- Holds two servos square to each other in a robot's hip or ankle, so that their axes cross.
- Datum: the crossing; first axis along x, second along y (rearward). Both cases point to -z.
- First servo: side faces at x = ±15, M2 threads at y = 10.25, z = -10 and -33.
- Second servo: front face at y = 21, M2 threads at x = ±10.25, z = -10 and -33.
- Both have a pad 14 wide, 1.5 proud, z = -11 to -28, and a turning horn of 10 mm radius.
- Leg cheeks swing past at x = ±18.5. Screw heads are 1.6 high.
- The first servo's lead starts at its rear flank, z = -22, and must leave rearward beside the second case (x = ±12.25). Its end plug is 8.3 x 2.5.
- Load: 3.4 N m about y.
- 4,000 a year.

Room beside the first servo sets the thickness. From its case to the swinging cheek is 3.5 mm. A 1.5 mm sheet and a 1.6 mm head leave 0.4; a 2 mm sheet would touch. So this is a U of 1.5 mm 5052-H32, laser cut and folded.

It is strong enough. The 3.4 N m becomes 108 N on each leg of the U, in the plane of the sheet, where the legs are 29 mm deep. At the lead's window two strips of 9.5 mm remain.

Each leg covers only the strip behind the first servo's pad. The web has a notch 14.6 mm wide for the second pad, open at the top, so that it clears the horn as well.

The lead leaves through a window in the folded corner, 10 mm long, so the 8.3 mm plug passes. It starts at x = 12.5, just outside the second case. Both corners have one, so the lead can leave on either side.

CAD program (build123d, mm):

```python
"""Block carrier. Holds the roll servo square behind the pitch servo; both tails point to -z."""

import math
from build123d import *

T = 1.5
THICK = 2.0
M2_CLEAR = 2.2
GAP = 0.3
FACE = 15
PAD_TO = 28
PAD_W = 14
CASE_ROWS = (10, 33)
CASE_SIDE = 10.25
HORN = 18.5
SOCKET_AT = 22
FORK, CLAMP, NOTCH = HORN + T, FACE + T, PAD_W / 2 + GAP
CASE_HOLES = [(a, s * CASE_SIDE) for a in CASE_ROWS for s in (1, -1)]
LEAD_WINDOW = (12.5, 17, 10)  # in the block carrier's corner: from x, from y, and its length, which passes the lead's plug for the board
YOKE = 17.5
ROLL_Y = YOKE + HORN
BLOCK_TOP = -7.5
BLOCK_END = -36.5
THROUGH = dict(amount=300, both=True, mode=Mode.SUBTRACT)
PIERCE = dict(amount=THICK, both=True, mode=Mode.SUBTRACT)
TRIM = dict(amount=300, both=True, mode=Mode.INTERSECT)


def side(x=0):
    return Plane.YZ.offset(x)


def front(y=0):
    return Plane.XZ.offset(-y)


def top(z=0):
    return Plane.XY.offset(z)


def outline(plane, *corners):
    """A closed outline: (x, y) is a sharp corner, (x, y, r) a rounded one, and (x, y, r, "ear") runs round that circle."""
    points, count = [Vector(c[:2]) for c in corners], len(corners)
    turn = math.copysign(1, sum(points[k - 1].cross(points[k]).Z for k in range(count)))

    def toward(k, step):
        """Where the straight line that leaves corner k ends."""
        other = (k + step) % count
        if len(corners[other]) < 4:
            return points[other]
        ray, r = points[k] - points[other], corners[other][2]
        return points[other] + ray.normalized().rotate(Axis.Z, step * turn * math.degrees(math.acos(r / ray.length))) * r

    stations = []
    for k, (p, c) in enumerate(zip(points, corners)):
        if len(c) == 2:
            stations.append([p])
        elif len(c) == 3:
            a, b = (toward(k, -1) - p).normalized(), (toward(k, 1) - p).normalized()
            half = math.radians(a.get_angle(b)) / 2
            stations.append([p + a * c[2] / math.tan(half), p + (a + b).normalized() * c[2] * (1 / math.sin(half) - 1), p + b * c[2] / math.tan(half)])
        else:
            a, b = toward(k - 1, 1), toward((k + 1) % count, -1)
            stations.append([a, p + (b - a).normalized().rotate(Axis.Z, -90 * turn) * c[2], b])
    with BuildSketch() as sketch:
        with BuildLine():
            for before, here in zip(stations[-1:] + stations, stations):
                if (here[0] - before[-1]).length > 1e-6:
                    Line(before[-1], here[0])
                if len(here) == 3:
                    ThreePointArc(*here)
        make_face()
    face = sketch.face()
    return plane * (face if face.normal_at().Z > 0 else -face)


def mirrored(*corners):
    """The corners of the right half, followed by those of the left."""
    return [*corners, *((-c[0], *c[1:]) for c in reversed(corners))]


def strip(plane, points, t=T):
    """The section of a folded strip. The points lie on its outer face, the metal inside the first bend."""
    p = [Vector(q) for q in points]
    ways = [(b - a).normalized() for a, b in zip(p, p[1:])]
    turns = [math.copysign(1, a.cross(b).Z) for a, b in zip(ways, ways[1:])]
    inward = [w.rotate(Axis.Z, 90 * turns[0]) for w in ways]
    shifts = [inward[0], *((a + b) / (1 + a.dot(b)) for a, b in zip(inward, inward[1:])), inward[-1]]
    radii = [(2 * t, t) if turn == turns[0] else (t, 2 * t) for turn in turns]
    faces = [[(q.X, q.Y, *([radii[k - 1][n]] if 0 < k < len(p) - 1 else [])) for k, q in enumerate(a + s * t * n for a, s in zip(p, shifts))] for n in (0, 1)]
    return outline(plane, *faces[0], *reversed(faces[1]))


def channel(plane, half, web, tips, t=T):
    """The section of a U: its web's outer face lies at web, and its legs reach to tips."""
    return strip(plane, [(-half, tips), (-half, web), (half, web), (half, tips)], t)


def box(plane, x0, x1, y0, y1, r=0):
    return outline(plane, *((x, y, r) if r else (x, y) for x, y in ((x0, y0), (x1, y0), (x1, y1), (x0, y1))))


def rounds(plane, d, *centres):
    with BuildSketch() as sketch:
        with Locations(*centres):
            Circle(d / 2)
    return plane * sketch.sketch


def slots(plane, width, *ends):
    """Slots between pairs of centres."""
    with BuildSketch() as sketch:
        for a, b in ends:
            SlotCenterPoint((Vector(a) + Vector(b)) / 2, b, width)
    return plane * sketch.sketch


def block_flanges(way):
    """The strips that lie beside the pitch servo's raised pad, from its rear (1) or its front (-1)."""
    return outline(side(), (way * NOTCH, BLOCK_TOP, 1.5), (way * NOTCH, BLOCK_END, 1.5), (way * 30, BLOCK_END), (way * 30, BLOCK_TOP))


web, (x, y, length) = ROLL_Y - FACE, LEAD_WINDOW
with BuildPart() as carrier:
    extrude(channel(top(), CLAMP, web, 0), amount=-40)
    extrude(block_flanges(1), **TRIM)
    extrude(outline(front(web), *mirrored((NOTCH + 1.5, BLOCK_TOP + 1), (NOTCH + 1.5, BLOCK_TOP), (NOTCH, BLOCK_TOP - 1.5), (NOTCH, -PAD_TO - GAP, 0.5))), **PIERCE)
    extrude(rounds(front(web), M2_CLEAR, *((b, -a) for a, b in CASE_HOLES)), **PIERCE)
    extrude(rounds(side(), M2_CLEAR, *((CASE_SIDE, -a) for a in CASE_ROWS)), **THROUGH)
    extrude(slots(side(), 2.5, ((14, -16), (14, -20))), **THROUGH)
    for s in (1, -1):  # the pitch servo's lead leaves the block here, out of reach of the thigh's and the shin's web
        extrude(box(top(-SOCKET_AT), s * x, s * FORK, y, web + 1), amount=length / 2, both=True, mode=Mode.SUBTRACT)

result = carrier.part
```
